- Datum: the motor's foot plane, z = 0, with z up.
- Job: carries the spinning bell and propeller of a small quadcopter motor in two ball bearings.
- Bearings: 4 mm bore, at z = 2 to 6 and z = 9.6 to 13.6. Inner rings are 5.6 mm across; outer rings begin at 6 mm.
- End play ring: rubber, 4 mm inside and 1 mm thick, round the shaft under the lower bearing's inner ring.
- Bell: an aluminium hub with a 5 mm bore, from z = 15.2 to 18.
- Propeller: 5 mm bore, hub from z = 18 to 25, clamped on the bell by an M5 lock nut 6.2 mm high.
- Below the foot plane a hole 7 mm across and 6 mm deep is free.
- Loads: 15 N upward, 0.2 N m at the propeller, 30,000 rpm.
- A damaged bell must push out of the bearings for repair.
- 1,200 a year, used outdoors.

At 30,000 rpm, true running matters more than strength. I turn the shaft from 420 stainless steel, which resists rust and hardens, then grind it.

A 7 mm collar divides it. The bell rests on the collar's top, so the propeller nut clamps propeller and bell against solid steel. Under the collar a 5.4 mm step touches only the upper bearing's inner ring.

Below, the journal is 4 mm, for a light press that still lets the shaft out. Its end is tapped M2.5, 5 mm deep, for a screw and washer that hold it against lift. The end stands 0.8 mm below the lower bearing, so that the washer squeezes the 1 mm rubber ring against the inner ring and takes up the end play; without that ring the shaft could lift by 0.8 mm. The ring of steel round that thread carries 15 / 7.7 = 2 MPa.

Above, the shaft is 5.03 mm in the bell, for a firm press, then 4.98 mm to centre the propeller. The M5 thread starts at z = 23.5, inside the propeller's hub, so the nut clamps before it runs out of thread.

The model, in build123d:

```python
"""Motor shaft."""

from build123d import *

TUBE_TOP = 13.6
CAP_TOP = 18
CAP_CEILING = 15.2
SHAFT_D, SHAFT_FOOT, SHAFT_TOP, COLLAR_D, COLLAR_STEP, PRESS = 5, 1.2, 31.5, 7, (5.4, 0.6), 0.03
JOURNAL_D, PROP_SEAT_D, SHAFT_THREAD_Z, END_SCREW_D, END_THREAD, END_DRILL = 4, 4.98, 23.5, 2.5, 5, 7


def revolved(profile):
    """A solid of revolution about z, from points (radius, z)."""
    with BuildPart() as part:
        with BuildSketch(Plane.XZ):
            Polygon(*profile, align=None)
        revolve(axis=Axis.Z)
    return part.part


def tapped(d, pitch, thread, drill):
    """A blind tapped hole that goes up from z = 0, with its tap drill and the drill's point."""
    core = (d - pitch) / 2
    return revolved([(0, 0), (d / 2, 0), (d / 2, thread), (core, thread), (core, drill), (0, drill + 0.6 * core)])


SHAFT_LOWER = [(JOURNAL_D / 2 - 0.2, SHAFT_FOOT), (JOURNAL_D / 2, SHAFT_FOOT + 0.3), (JOURNAL_D / 2, TUBE_TOP), (COLLAR_STEP[0] / 2, TUBE_TOP),
               (COLLAR_STEP[0] / 2, TUBE_TOP + COLLAR_STEP[1]), (COLLAR_D / 2, TUBE_TOP + COLLAR_STEP[1])]
SHAFT_UPPER = [(COLLAR_D / 2, CAP_CEILING), ((SHAFT_D + PRESS) / 2, CAP_CEILING), ((SHAFT_D + PRESS) / 2, CAP_TOP - 0.4), (PROP_SEAT_D / 2, CAP_TOP),
               (PROP_SEAT_D / 2, SHAFT_THREAD_Z - 0.5), (SHAFT_D / 2, SHAFT_THREAD_Z), (SHAFT_D / 2, SHAFT_TOP - 0.6), (SHAFT_D / 2 - 0.6, SHAFT_TOP)]

hole = tapped(END_SCREW_D, 0.45, END_THREAD, END_DRILL)
with BuildPart() as shaft:
    add(revolved([(0, SHAFT_FOOT), *SHAFT_LOWER, *SHAFT_UPPER, (0, SHAFT_TOP)]))
    with Locations((0, 0, SHAFT_FOOT)):
        add(hole, mode=Mode.SUBTRACT)

result = shaft.part
```
